- A cross rail at roof height in a welded steel frame that works in sea water. It ties two corner posts together and carries the foot of a sheet-metal guard.
- Posts: 88.9 × 12.7 mm angle, with 1,498.2 mm between the edges of their facing legs. The rail is welded to both.
- Guard: its flat foot, 6.35 mm thick, lies on the rail's top face with three M10 bolts. Measured from the middle of the frame, positive to the right as seen from the front, they stand at −315, +45 and +405 mm, 54.2 mm behind the rail's front face.
- The bolts are tightened from below.
- The front edge of a roof grating also rests on the top face.
- Load: one person, 1 kN, anywhere along it.
- One is needed a year.

A flat top face for the guard and grating, and enough depth to span 1.5 m, point to an angle: one leg lies level and the other hangs down at the front. I take the posts' section, 88.9 × 12.7 mm in S355, so the ends butt against legs of equal thickness.

One person at mid-span gives 1,000 × 1.498/4 = 375 N m. The section modulus is about 24,400 mm³, so the stress is 15 MPa. Strength would allow less; matching the posts keeps the frame to one stock size and makes the weld simple.

Three 11 mm holes go through the level leg, 54.2 mm from the heel. That leaves 41 mm to the inside of the hanging leg, enough for a nut and spanner, and 35 mm to the free edge. The rail is sawn square to 1,498.2 mm, drilled, welded in and galvanised with the frame.

CAD program (build123d, mm):

```python
"""Toe rail, drawn along Z, with z = 0 at the middle of the frame and +Z to the right as seen from the front.

The top face lies at x = 0 and the front face at y = 0; in the frame X points down and Y to the back.
"""

from build123d import *

CLEAR = {3: 3.4, 5: 5.5, 6: 6.6, 8: 9, 10: 11, 12: 13.5, 16: 17.5, 22: 24, 32: 34}
WIDTH = 1676
ANGLE, WALL = 88.9, 12.7
SPAN = WIDTH - 2 * ANGLE
BAR = 25.4
HOOP_R = 370
TOOL_Y = WALL + HOOP_R + BAR / 2
CAGE = 2 * TOOL_Y
GUARD_X = 45
GUARD_TOE_Y = 845
GUARD_BOLT_XS = (-360, 0, 360)
X, Y, Z = Vector(1, 0, 0), Vector(0, 1, 0), Vector(0, 0, 1)
DOWNWARD = (Align.CENTER, Align.CENTER, Align.MAX)


def at(x=0, y=0, z=0, up=Z, along=None):
    """A place whose z points up and whose x points along."""
    if along is None:
        along = Y if abs(up.X) > 0.99 else X
    return Plane((x, y, z), along, up).location


def bored(places, diameter, depth):
    with Locations(*places):
        Cylinder(diameter / 2, depth, align=DOWNWARD, mode=Mode.SUBTRACT)


length = SPAN
first = ()
second = [(GUARD_TOE_Y - CAGE, GUARD_X + x, CLEAR[10]) for x in GUARD_BOLT_XS]

with BuildPart() as part:
    with BuildSketch():
        Polygon((0, 0), (ANGLE, 0), (ANGLE, WALL), (WALL, WALL), (WALL, ANGLE), (0, ANGLE), align=None)
    extrude(amount=length / 2, both=True)
    for gauge, z, diameter in first:
        bored([at(gauge, 0, z, -Y)], diameter, WALL)
    for gauge, z, diameter in second:
        bored([at(0, gauge, z, -X)], diameter, WALL)

result = part.part
```
